- Grips the neck of a mains plug, 12 to 14 mm across, and holds it to a toothed strap against a 30 N tug on the cord.
- Strap: 5.5 × 1.2 mm, runs alongside the plug from a panel. Teeth 0.55 mm deep on a 2 mm pitch, in a track 3.6 mm wide; their steep sides face the panel.
- It slides toward the panel freely, and away from it only when a finger frees it.
- Finger and thumb close it round the neck and open it again, without tools, with 20 N at most.
- It stays on the strap when the cord is out.
- Warm exhaust air, flame class V-0.
- 50,000 a year.

One moulding in PA6 V0 does it all, because every moving piece can be a thin spring of the same nylon.

The band is 0.9 mm thick and 11 mm wide. It is moulded as a 17 mm circle and ratchets shut over four undercut teeth, which draw it in by about 28° to 70°. The stiff guide inside it takes 1.7 mm, so the first tooth leaves room for a neck of about 332/360 × 17 − 1.7 = 14 mm and the last for 290/360 × 17 − 1.7 = 12 mm, as asked. A 15 mm circle leaves room for only about 12 down to 10 mm: of the necks asked for it locks in just the thinnest, and the thickest lacks 2 mm. The slider's middle stands 12 mm from the circle's, and the spring of the band's pawl is long enough to reach it. Round a 12 mm neck the band's skin strains by 0.45 × (1/6.45 − 1/8.95), about 1.9 %. The guide funnels the tip in and backs it opposite the band's pawl, whose tab opens it.

The slider's channel is 5.9 × 1.4 mm. A second pawl, 3 mm wide and 1 mm thick, drops into the strap's teeth; pressing its tail toward the fixed bridge lifts it.

That pawl is the weak point. The tug acts about 0.85 mm off its middle: 30 × 0.85 / 0.5 + 30 / 3 = 61 MPa, until the strap props its tip. This must be tested with moist nylon.

CAD program (CadQuery, mm):

```python
"""Cord clamp. A ratchet band for the plug's neck, under a slider for the strap, which runs along z."""

import cadquery as cq
from math import cos, radians, sin, tan

PLAY = 0.2
STRAP_W = 5.5
STRAP_T = 1.2
RATCHET_DEPTH = 0.55
CLAMP_W = 11
CLAMP_WALL = 1
RING_R = 8.5  # the four teeth leave room for necks of about 14 down to 12
RING_OFF = 12
CHANNEL_W, CHANNEL_H = STRAP_W + 2 * PLAY, STRAP_T + PLAY
BRIDGE_L, PAWL_W, PAWL_NECK, PAWL_TAIL = 3, 3, 4, (2.6, 4.3)  # the slider's pawl: z of its neck, and its tail's heights over the strap's middle
BAND_T, BAND_TOOTH, GUIDE_T = 0.9, 0.7, 1.6
BAND_PAWL, BAND_TEETH, BAND_PITCH, BAND_LUG = 10, (-18, -32, -46, -60), 14, -75  # degrees round the band


def polar(r, angle):
    return r * cos(radians(angle)), r * sin(radians(angle))


def plate(points):
    """A thin plate under the XY plane."""
    return cq.Workplane("XY").polyline(points).close().extrude(-1)


side, roof, end = CHANNEL_W / 2 + CLAMP_WALL, CHANNEL_H / 2, CLAMP_W / 2
band, crest, guide, tip = RING_R + BAND_T, RING_R + BAND_T + BAND_TOOTH, RING_R - PLAY / 2, BAND_PAWL - 11
draft = end * tan(radians(0.6))

band_end = 364 + BAND_TEETH[0]
band_mid = (100 + band_end) / 2
profile = (
    cq.Workplane("XY")
    .moveTo(*polar(RING_R, 100))
    .threePointArc(polar(RING_R, band_mid), polar(RING_R, band_end))
    .lineTo(*polar(band, band_end))
    .threePointArc(polar(band, band_mid), polar(band, 100))
    .close()
    .extrude(-1)
)
for n, a in enumerate(BAND_TEETH):  # undercut; the first runs out into the band's tapered tip
    ramp = [polar(band - 0.2, a + BAND_PITCH + 2)] if n else [polar(RING_R + 0.5, tip), polar(RING_R + 0.1, tip), polar(RING_R, a + 4)]
    profile = profile.union(plate([polar(band - 0.2, a + 2.5), polar(crest, a), polar(crest, a + 1), *ramp]))
profile = profile.union(plate([polar(band + out, BAND_LUG + a) for out, a in ((-0.2, -7), (1.6, -2), (1.6, 2), (-0.2, 3))]))  # a lug for the finger

# the stiff guide that backs the band opposite its pawl, and funnels it in
backing = (
    cq.Workplane("XY")
    .moveTo(*polar(guide, 86))
    .threePointArc(polar(guide, (86 + BAND_PAWL) / 2), polar(guide, BAND_PAWL))
    .lineTo(*polar(guide - 0.8, tip))
    .lineTo(*polar(guide - 1.3, tip - 9))
    .lineTo(*polar(guide - 1.9, tip - 8))
    .threePointArc(polar(guide - GUIDE_T, 50), polar(guide - GUIDE_T, 95))
    .lineTo(*polar(RING_R + 0.2, 118))
    .lineTo(-CHANNEL_W / 2, RING_OFF - roof)
    .lineTo(0.6, RING_OFF - roof)
    .close()
    .extrude(-1)
)

# the band's pawl: its hook, ramp, press tab and spring, in line with the band's pull
band_pawl = (
    plate([(0, 0), (0, -0.25), (1.5, -3.8), (2.1, -3.7), (2.5, -0.6), (6.8, 2), (6.6, 2.5), (2.7, 1.9), (2.1, 3), (-0.6, 10.5), (-0.8, 11.6),
           (-3.6, 12.8), (-4.2, 10.6), (-1.4, 10.5), (1.3, 3), (1.3, 0.4), (0.85, -0.35)])
    .translate((band, 0, 0))
    .rotate((0, 0, 0), (0, 0, 1), BAND_PAWL)
)

# the slider, and a rest for the thumb
slider = (
    cq.Workplane("XY")
    .rect(2 * side, CHANNEL_H + 2 * CLAMP_WALL)
    .extrude(-1)
    .union(plate([(-side, 1), (-9.4, -5.4), (-8.6, -6.1), (-side, -0.6)]))
    .translate((0, RING_OFF, 0))
)
profile = profile.union(backing).union(band_pawl).union(slider)

# both halves taper away from the middle, and the strap's channel widens
outline = profile.faces(">Z").val().outerWire()
end_outline = outline.offset2D(-draft, "intersection")[0].moved(cq.Location((0, 0, end)))
channel = (
    cq.Workplane("XY", origin=(0, RING_OFF, 0))
    .rect(CHANNEL_W, CHANNEL_H)
    .workplane(offset=end)
    .rect(CHANNEL_W + 2 * draft, CHANNEL_H + 2 * draft)
    .loft()
)
clamp = (
    cq.Workplane(obj=cq.Solid.makeLoft([outline, end_outline]))
    .cut(channel)
    .mirror("XY", union=True)
)

# cores out the guide's root
clamp = clamp.cut(cq.Workplane("XY", origin=(-1.3, RING_R + 1, -end)).circle(1.5 / 2).extrude(CLAMP_W))

# the roof ends in a fixed bridge
clamp = clamp.cut(
    cq.Workplane("XY", origin=(0, RING_OFF, BRIDGE_L - end))
    .box(CHANNEL_W, CHANNEL_W, CLAMP_W - BRIDGE_L, centered=(True, False, False))
)

# the strap's pawl; its tail, pressed toward the bridge, lifts it
(low, high), tooth, top = PAWL_TAIL, STRAP_T / 2 - RATCHET_DEPTH + 0.05, roof + CLAMP_WALL
strap_pawl = (
    cq.Workplane("YZ", origin=(0, RING_OFF, 0))
    .polyline([(roof + 0.02, BRIDGE_L - end), (roof - 0.04, end - 1.25), (tooth, end - 0.2), (tooth, end), (low + 0.9, end), (high + 1.2, -end),
               (high, -end), (low, PAWL_NECK), (top + 0.04, PAWL_NECK), (top - 0.02, BRIDGE_L - end)])
    .close()
    .extrude(PAWL_W / 2, both=True)
)

result = clamp.union(strap_pawl)
```
